A 27 kg drone lands at up to 3 g on two of these runners, 2,000 a year, on wet ground and paving. Measured fore and aft from the middle, each is held at ±66 mm by leg fittings 44 mm long, with bores for a 20 mm round bar or tube and an M4 bolt through each, square to the runner and 20° off horizontal. A rubber foot with a 19.2 mm bore is pushed 46 mm onto each end and adds 6 mm beyond it; the feet must touch the ground at least 230 mm ahead of and behind the middle.

One runner takes half of 27 × 9.81 × 3 = 795 N, so about 400 N. A nose-first or tail-first landing puts all of it on one foot, whose far contact lies 163 mm beyond the leg fitting. That is 65 N m.

A 20 × 1.5 mm tube in 6061-T6 has a section modulus of 375 mm³ and sees about 173 MPa, below its yield of roughly 240 MPa. If a single foot took the full 795 N, the tube would bend and have to be replaced. Solid bar would be needlessly heavy.

The tube is 506 mm long, which with the feet puts the contact about 250 mm from the middle. It stays straight, with no bends or welds, so a saw and a drill jig make it and a workshop can replace it.

The two 4.2 mm bolt holes follow the bolts, 20° off horizontal. There they lie fairly near the neutral line of the landing load, and inside the fittings. Anodising guards against wet ground.

The part in build123d (millimetres):

```python
"""Skid, along Y with its middle at the origin. X follows the bolts, so on the drone the part is turned 20° about Y."""

from build123d import *

SUB = Mode.SUBTRACT
X, Y, Z = Vector(1, 0, 0), Vector(0, 1, 0), Vector(0, 0, 1)
SKID_L = 506
LEG_Y = 66
LEG_D = 20
LEG_WALL = 1.5


def disc(d, at=(0, 0, 0), way=Z):
    with BuildSketch(Plane(at, z_dir=way)) as sketch:
        Circle(d / 2)
    return sketch.sketch


BOLT_HOLE = 4.2

with BuildPart() as part:
    extrude(disc(LEG_D, way=Y), SKID_L / 2, both=True)
    extrude(disc(LEG_D - 2 * LEG_WALL, way=Y), SKID_L / 2, both=True, mode=SUB)
    for y in (LEG_Y, -LEG_Y):
        extrude(disc(BOLT_HOLE, Y * y, X), LEG_D, both=True, mode=SUB)

result = part.part
```
